A gym machine's weight tower and its seat frame stand side by side, and a link along the floor keeps them at their distance. At each end it is welded to an upright steel flange, 124 mm wide, 42 mm high and level with the floor at its lower edge. The flanges' facing sides are 656.3 mm apart. Each has two M10 bolts, 101 mm apart across its width, with washers of 20 mm. People will step on the link, so it should take 1,350 N in its middle, even where the floor is hollow beneath it. The finished piece is powder coated in an oven. The need is 400 a year.

Stepping on an unsupported link gives 1,350 × 656 / 4 = 221 N·m. A mild steel tube of 66.7 x 38.1 mm with a 2.7 mm wall, lying flat, has a section modulus of about 6,500 mm³, so it sees 34 MPa, or about 36 MPa where the vent weakens it.

The section also suits the flanges. Its width leaves 7 mm between the tube and the washers, enough for a weld, and its height leaves a ledge of 3.9 mm for the fillet on top. Both ends are sawn square to a length of 656.3 mm.

The flanges close the tube completely, so air heated by welding or in the oven needs a way out. One 5 mm vent, drilled at mid-length in the lower wall, gives it one, out of sight.

CAD program (CadQuery, mm):

```python
"""Floor link, along x from one end; z = 0 is the tube's mid-height, FLAT_H / 2 above the floor."""

import cadquery as cq

INCH = 25.4
FLAT_W, FLAT_H = 2.625 * INCH, 1.5 * INCH  # floor tube
WALL, CORNER = 2.7, 4  # the tube's wall and outer corner radius
PLATE = 4.76
VENT = 5
BASE_W = 4 * INCH
SEAT_Y = 750
LINK_L = SEAT_Y - FLAT_W / 2 - BASE_W / 2 - 2 * PLATE


def tube(w, h, length, wall=WALL, corner=CORNER):
    """Tube along x, w wide and h high."""
    bore = (
        cq.Workplane("XY")
        .box(length, w - 2 * wall, h - 2 * wall, centered=(False, True, True))
        .edges("|X")
        .fillet(corner - wall)
    )
    return (
        cq.Workplane("XY")
        .box(length, w, h, centered=(False, True, True))
        .edges("|X")
        .fillet(corner)
        .cut(bore)
    )


vent = (
    cq.Workplane("XY", origin=(LINK_L / 2, 0, -FLAT_H / 2))
    .circle(VENT / 2)
    .extrude(2 * WALL)
)
link = tube(FLAT_W, FLAT_H, LINK_L).cut(vent)

result = link
```
